A flooded ballast box hangs under the frame of our underwater vehicle, and its lid is what it hangs by. With its ballast and trapped water it weighs 2 kg.

Datum: the middle of the box's front edge, y aft. The box is 137 wide and 210 long, with 4 mm corners.
- Box posts with M3 threads: (±62.5, 36) and (±62.5, 204). The box is a print, and across the posts' diagonal it and a printed lid may differ by up to 0.7.
- Frame, flat on top of the lid from y = 5 to 67 and from 129 to 169, and open elsewhere: M3 at (±83, 14), (±84, 139) and (±84, 159). Spare M3 holes at (±43, 14) and (±63, 14) should stay usable.
- Two screw heads hang 3.8 below the frame at (±26, 42), on 9 mm washers.
- The frame has two 11 mm air holes at (±14, 14).

Air must find its way out of the box, whichever end is higher. Two a year.

The lid is a flat plate, 4 mm thick, so that the two hanging screw heads fit within it, in 11 mm holes. PETG suits such a long flat print, and it prints lying down.

Four ears reach out to 90 either side of the middle, under the frame's screws. The wider pair takes most of the 2 kg, about 7.4 N each at 15.5 mm from the box's edge. On 37 x 4 mm that is 1.2 MPa.

The box screws have button heads in flat counterbores, 7 wide and 2 deep, so they lie below the frame. Their holes are 3.8, so each can shift 0.4; two on a diagonal take up 0.8. Countersunk heads would centre themselves and couldn't.

Air leaves at the front through 11 mm holes under the frame's own, and at the rear through two more near the corners.

The model, in CadQuery:

```python
"""Box lid. z = 0 is its underside; the datum, the middle of the box's front edge, lies at y = -144."""

import cadquery as cq

PORT, STARBOARD = 1, -1
SIDES = (STARBOARD, PORT)
M3_CLEAR = 3.4
WASHER_D = 9
FRAME_W = 200
STRIP_W = 40
PITCH = 20
BOW_Y, MID_Y, STERN_Y = -97, 5, 120
BRACKET_HOLE = 16
BOLT_X = FRAME_W / 2 - BRACKET_HOLE
CLAMP_W = 30
CLAMP_SCREW_X = 26
CLAMP_SHIFT = (CLAMP_W - STRIP_W) / 2
CLAMP_YS = (BOW_Y + CLAMP_SHIFT, STERN_Y + CLAMP_SHIFT)
BOX_W = 137
BOX_FRONT = -144
BOX_R = 4
LID_T = 4
BOX_L = 210
LID_EAR_X, LID_EAR_W, LID_SCREW = 90, 17, (83, -130)
BOX_POSTS = [(s * (BOX_W / 2 - 6), y) for y in (-108, BOX_FRONT + BOX_L - 6) for s in SIDES]
LID_HOLE, LID_COUNTERBORE_D, LID_COUNTERBORE_H = 3.8, 7, 2
VENT_D, VENT_X, VENT_Y = 11, 14, -130  # the front vents go through lid and frame
AFT_VENTS = [(s * 50, 54) for s in SIDES]


def square(x, y, across=PITCH, along=PITCH):
    """Four holes round a centre."""
    return [(x + i * across / 2, y + k * along / 2) for i in (-1, 1) for k in (-1, 1)]


def pair(x, y):
    """Two holes a side, one pitch apart."""
    return square(0, y, 2 * x)


def plate(y, width, length, radius):
    """A plate of the lid's thickness with rounded corners, centred at y."""
    return (
        cq.Workplane("XY", origin=(0, y, 0))
        .rect(width, length)
        .extrude(LID_T)
        .edges("|Z")
        .fillet(radius)
    )


BOW_VENTS = [(s * VENT_X, VENT_Y) for s in SIDES]
SPARE_DECK_HOLES = [(s * (LID_SCREW[0] - k * PITCH), LID_SCREW[1]) for s in SIDES for k in (1, 2)]

lid = (
    plate(BOX_FRONT + BOX_L / 2, BOX_W, BOX_L, BOX_R)
    .faces(">Z")
    .edges()
    .fillet(2)
    .union(plate(LID_SCREW[1], 2 * LID_EAR_X, LID_EAR_W, 3))
    .union(plate(MID_Y, 2 * LID_EAR_X, PITCH + LID_EAR_W, 3))
)

result = (
    lid.faces(">Z")
    .workplane(origin=(0, 0, LID_T))
    .pushPoints([(s * LID_SCREW[0], LID_SCREW[1]) for s in SIDES] + pair(BOLT_X, MID_Y) + SPARE_DECK_HOLES)
    .hole(M3_CLEAR)
    .pushPoints([(s * CLAMP_SCREW_X, CLAMP_YS[0]) for s in SIDES])  # room for screw heads
    .hole(WASHER_D + 2)
    .pushPoints(BOW_VENTS + AFT_VENTS)  # the air leaves at whichever end is up: at 10 degrees of pitch 0.5 cm3 stays, and at 10 of heel 2
    .hole(VENT_D)
    .pushPoints(BOX_POSTS)
    .cboreHole(LID_HOLE, LID_COUNTERBORE_D, LID_COUNTERBORE_H)
)
```
